- Outer shell of a vacuum gauge's round body, and the place where a hand takes hold of it. Heights are from the body's underside; the back is −Y.
- Base: a lip 79.8 mm across, top at 2 mm, carries the sleeve. Its edge is to be covered.
- Inner can: 77.6 mm across at 2 mm, narrowing evenly to 75.3 mm at 68.5 mm. An M2.5 thread faces −X at 6.5 mm. The sleeve comes down over the can and must not rock on it.
- Hood: meets the sleeve along an arc of 115 mm radius seen from the side, level at the back at 104.5 mm and falling to 70 mm at the front. Its lip is 77.7 mm across. Snap arms at ±X, 10 mm wide, have barbs 79.3 mm across from 80.35 to 83.85 mm.
- Loads: 100 N pull upward, 100 N sideways at the top.
- Width 95 mm at most; 3,000 a year.

The sleeve has to stand on the lip, sit steady on a tapering can and hold the hood. I turn it from 6063-T6 tube, 82 mm with a 4 mm wall.

Most of the bore is 78 mm, which leaves a 2 mm wall. Between 62 and 68 mm I leave a band of 75.8 mm bore. The can is 75.5 mm across at the band's lower edge, so 0.15 mm a side is all the sleeve can rock there. A 4 mm taper below the band leads it over the can's top.

The foot is bored to 80 mm for 2 mm, so it drops over the lip and rests on the step. A groove 79.6 mm across, from 80 to 84 mm, takes the barbs and leaves 1.2 mm of wall. The slanted top is milled to the hood's arc.

One countersunk M2.5 screw at −X takes the pull: 100 N / 3 mm² = 33 MPa. Its head ends just below the skin.

The part in FreeCAD (millimetres):

```python
"""Sleeve."""

import FreeCAD as App
import Part
from FreeCAD import Vector

BODY_D, BODY_H, SLEEVE_BORE = 82, 110.4, 78
BAND_D, BAND_Z, BAND_W, BAND_LEAD = 75.8, 62, 6, 4  # steadies the sleeve on the top of the chassis
CATCH_D, CATCH_Z, CATCH_W = 79.6, 84, 4  # groove for the hood's snap arms
SEAM_R, SEAM_Z = 115, 104.5  # the seam is an arc that is level at the back and falls to the front
BASE_LIP = 2
SLEEVE_SEAT = 80
RIM_SCREW_Z = 6.5
RIM_SINK = 5.6
SLEEVE_ANGLE = 180
SLEEVE_SCREW_R = 40.9
M25_CLEAR = 2.9


def section(*corners):
    """Half section of a round piece, from (diameter, z) corners."""
    points = [Vector(d / 2, 0, z) for d, z in corners]
    return Part.Face(Part.makePolygon(points + points[:1]))


def holes(places, d, z0=-150, z1=150):
    """Holes along Z, to be cut from a piece; through unless heights are given."""
    return [Part.makeCylinder(d / 2, z1 - z0, Vector(x, y, z0)) for x, y in places]


def radial(r, z, angles):
    """Places on a cylinder, with Z pointing outward."""
    outward = App.Placement(Vector(r, 0, z), App.Rotation(Vector(0, 1, 0), 90))
    return [App.Placement(Vector(), App.Rotation(Vector(0, 0, 1), a)) * outward for a in angles]


def sunk_holes(r, z, angles):
    """Radial holes for countersunk M2.5 screws whose heads end at this radius."""
    sink = RIM_SINK / 2 + 0.3
    hole = Part.makeCylinder(M25_CLEAR / 2, 4, Vector(0, 0, -4))
    hole = hole.fuse(Part.makeCone(0, sink, sink, Vector(0, 0, -sink)))
    return [hole.transformed(place.toMatrix()) for place in radial(r + 0.3, z, angles)]


def under_seam(crest):
    """All that lies under a seam whose crest is at this height."""
    cylinder = Part.makeCylinder(SEAM_R, 2 * BODY_D)
    cylinder.Placement = App.Placement(Vector(-BODY_D, -BODY_D / 2, crest - SEAM_R), App.Rotation(Vector(0, 1, 0), 90))
    return cylinder


band_top, groove = BAND_Z + BAND_W, CATCH_Z - CATCH_W
profile = section((SLEEVE_SEAT, 0), (BODY_D, 0), (BODY_D, BODY_H), (SLEEVE_BORE, BODY_H), (SLEEVE_BORE, band_top), (BAND_D, band_top),
                  (BAND_D, BAND_Z), (SLEEVE_BORE, BAND_Z - BAND_LEAD), (SLEEVE_BORE, BASE_LIP), (SLEEVE_SEAT, BASE_LIP))
sleeve = profile.revolve(Vector(0, 0, 0), Vector(0, 0, 1), 360)
sleeve = sleeve.cut(holes([(0, 0)], CATCH_D, groove, CATCH_Z))
sleeve = sleeve.common(under_seam(SEAM_Z))
sleeve = sleeve.cut(sunk_holes(SLEEVE_SCREW_R, RIM_SCREW_Z, [SLEEVE_ANGLE]))

result = sleeve
Part.show(result)
```
